Behind a soil-testing cone sits a load cell, and your sleeve houses it at the front of the probe. The cell must feel all of the cone's push.

Datum: front end of the 30 × 22 probe tube; distances forward.
- Tube: an M4 set screw 7 behind the datum, 135° round from a 2.2 sensor lead. The lead passes back along the tube's wall, in a groove on the outside of a liner that starts 14 behind the datum.
- Cone: its base is at 122. A 21.9 shank reaches 18 back from there. An O-ring on it, at 109, seals in your bore. A soft rubber ring, 30 across and 2.4 thick, lies between the cone's base and your sleeve and keeps sand out.
- Next come the cell, 20 across and 30 long, and its seat, 21.9 across and 16 long, which ends at 58.
- The seat has a 4.1 hole at 66, for a screw that holds all three in.
- The cell's plug, 17.9 over its corners, must pass through.

Loads: 500 N push, 1,000 N pull, and 19 N m of bending at the datum. Sea water; 12 a year.

The push must go from cone to cell to seat and only then into the sleeve. So the sleeve ends at 120, 2 short of the cone's base, and has a shoulder at 58 for the seat. The rubber ring, squeezed to 2, and the O-ring still pass a little of the push straight to the sleeve, so the cell must be calibrated with both in place.

I turn it from ground 316 bar, 30 across like the tube. The front is bored 22, and the rest 18.5, which passes the plug. The shoulder between them has 111 mm², so 500 N is about 5 MPa.

A spigot 21.9 across and 14 long enters the tube. Its wall is only 1.7. With slot and screw hole taken out, 19 N m still gives only about 50 MPa.

The slot, 3 wide and 13 long, lets the lead out to the tube's wall. A 4.1 hole takes the tube's set screw (1,000 / (4 × 1.7) = 147 MPa), and an M4 thread at 66 holds the seat. Near the front, a shallow 3 mm hole takes a hook spanner.

The part in CadQuery (millimetres):

```python
"""Probe sleeve. The load cell's seat bears on the shoulder inside; the slack of its lead lies in the bore behind."""

import math
import cadquery as cq

SPIGOT_PLAY = 0.1
PROBE_D = 30
PROBE_BORE = 22
SLEEVE_L = 120
SLEEVE_SPIGOT = 14
SLEEVE_SCREW = 7
CONE_SHANK = 18
CONE_GAP = 2
CELL_L = 30
CELL_SEAT_L = 16
CELL_SCREW_ANGLE = 270
CELL_SEAT_Z = SLEEVE_L + CONE_GAP - CONE_SHANK - CELL_L - CELL_SEAT_L
SLEEVE_BORE = 18.5  # passes the load cell's plug, 17.9 over its corners
LEAD_ANGLE = 45
LEAD_SLOT = 3
SLEEVE_SLOT_L = 13
SLEEVE_SLOT_DEEP = 2.5


def polar(r, angle):
    return r * math.cos(math.radians(angle)), r * math.sin(math.radians(angle))


def radial(r, angle, z):
    return cq.Workplane(cq.Plane((*polar(r, angle), z), (0, 0, 1), (*polar(1, angle), 0)))


def drilled(d, depth, place):
    return place.circle(d / 2).extrude(-depth)


def lead_slot(r, z, length, deep):
    """For the load cell's lead: a slot in the wall at +x, open at the end z."""
    return cq.Workplane("YZ", origin=(r, 0, z)).slot2D(2 * length, LEAD_SLOT, 90).extrude(deep, both=True)


r = (PROBE_BORE - SPIGOT_PLAY) / 2
part = (
    cq.Workplane("XY")
    .circle(PROBE_D / 2)
    .extrude(SLEEVE_L)
    .edges("%CIRCLE")
    .chamfer(0.3)
    .faces("<Z")
    .workplane()
    .circle(r)
    .extrude(SLEEVE_SPIGOT)
    .faces("<Z")
    .workplane()
    .hole(SLEEVE_BORE)
    .faces(">Z")
    .workplane()
    .hole(PROBE_BORE, SLEEVE_L - CELL_SEAT_Z)
    .faces("<Z")
    .edges()
    .chamfer(0.4)
    .faces(">Z")
    .edges(cq.selectors.RadiusNthSelector(0))
    .chamfer(1)
)

result = (
    part
    .cut(drilled(4.1, 6, radial(r, 180 - LEAD_ANGLE, -SLEEVE_SCREW)))
    .cut(drilled(4, 6, radial(PROBE_D / 2, CELL_SCREW_ANGLE, CELL_SEAT_Z + CELL_SEAT_L / 2)))
    .cut(drilled(3, 2, radial(PROBE_D / 2, 180 - LEAD_ANGLE, SLEEVE_L - 6)))  # for a hook spanner
    .cut(lead_slot(r, -SLEEVE_SPIGOT, SLEEVE_SLOT_L, SLEEVE_SLOT_DEEP))
)
```
